A depth camera, 90 x 25 x 25 mm and 72 g, watches the floor ahead of a robot, looking 50 degrees below level. It sits on a horizontal plate, over a notch 104 mm wide that is open to the front. The middle of its back must lie 25 mm above the plate's top, straight over the notch's rear edge; there it has two M3 threads, 45 mm apart and 4 mm deep. The plate behind the notch can be tapped. From 59 mm behind the edge another camera's sheet rises forward at 40 degrees, so this one must stay under it. The aim must hold through jolts from door sills. The maker builds 200 robots a year, with one each.

Looking 50 degrees down means that the camera's back lies on a plane rising at 40 degrees. One bend in a strip of 2 mm 5052 gives both that plane and the foot, so the aim comes from a single angle.

The bend lies 30 mm behind the notch's edge. From there the leaf runs 39 mm to the camera's screws, which puts them 25 mm up and over the edge, and goes on 9 mm. The foot reaches back 22 mm, 7 mm short of the sheet behind, and the leaf lies parallel under that sheet with about 17 mm between.

The strip is 58 mm wide, enough for screws 45 mm apart at both ends: 3.4 mm holes for the camera and 4.5 mm ones in the foot, 14 mm behind the bend, where a driver reaches them from above until the other camera is fitted.

CAD program (build123d, mm):

```python
"""Camera bracket. The plate's top is z = 0; x points to the front, from the bend, which lies 30 mm behind the notch's rear edge."""

import math
from build123d import *

def polar(r, degrees):
    return r * math.cos(math.radians(degrees)), r * math.sin(math.radians(degrees))


def grid(centre, dx, dy):
    """The corners of a rectangle; two spots if one side is 0."""
    return sorted({(centre[0] + i * dx / 2, centre[1] + j * dy / 2) for i in SIDES for j in SIDES})


SIDES = (-1, 1)
CLEAR = {3: 3.4, 4: 4.5, 5: 5.5, 6: 6.6, 10: 11}
BRACKET_T = 2
CAMERA_SIZE = (25, 90, 25)
CAMERA_PITCH = 45
CAMERA_TILT = 50
CAMERA_RISE = 39
CAMERA_BRACKET_W = 58
CAMERA_FOOT = 22
CAMERA_LIP = 9
UPPER_CAMERA_REACH = 59
UPPER_CAMERA_RISE = 66
CAMERA_SEATS = [seat * Pos(0, 0, -CAMERA_SIZE[2] / 2) for seat in (Rot(0, CAMERA_TILT, 0) * Pos(0, 0, CAMERA_RISE), Pos(UPPER_CAMERA_REACH, 0, UPPER_CAMERA_RISE))]  # on their brackets
CAMERA_SCREWS, CAMERA_FOOT_SCREWS = grid((0, CAMERA_SIZE[2] / 2), CAMERA_PITCH, 0), grid((-14, 0), 0, CAMERA_PITCH)
CAMERA_BRACKET_LINE = ([(-CAMERA_FOOT, 0), (0, 0), polar(CAMERA_RISE + CAMERA_LIP, 90 - CAMERA_TILT)], BRACKET_T, BRACKET_T)


def bend_radii(points, t, inner):
    """The radius of the line itself at each corner: it is the outer face where it turns left."""
    radii = inner if isinstance(inner, list) else [inner] * (len(points) - 2)
    left = [(b[0] - a[0]) * (c[1] - b[1]) > (b[1] - a[1]) * (c[0] - b[0]) for a, b, c in zip(points, points[1:], points[2:])]
    return [r + t * outer for r, outer in zip(radii, left)]


def bent_face(line, width, plane=Plane.XZ):
    """One face of a bent sheet, centred on the plane, with the metal behind it."""
    with BuildLine() as path:
        FilletPolyline(*line[0], radius=bend_radii(*line))
    return Shell.extrude(plane * Pos(0, 0, width / 2) * path.wire(), -width * plane.z_dir)


def bent(line, width, plane=Plane.XZ):
    return Solid.thicken(bent_face(line, width, plane), -line[1])


def holes(*patterns):
    """Patterns of (diameter, spots); one at a thread's own diameter is tapped."""
    with BuildSketch() as pattern:
        for d, spots in patterns:
            with Locations(*spots):
                Circle(d / 2)
    return pattern.sketch


line = CAMERA_BRACKET_LINE
seat = CAMERA_SEATS[0]

with BuildPart() as bracket:
    add(bent(line, CAMERA_BRACKET_W))
    extrude(holes((CLEAR[4], CAMERA_FOOT_SCREWS)), BRACKET_T, mode=Mode.SUBTRACT)
    extrude(seat * (Plane.YZ * holes((CLEAR[3], CAMERA_SCREWS))), -BRACKET_T, mode=Mode.SUBTRACT)

result = bracket.part
```
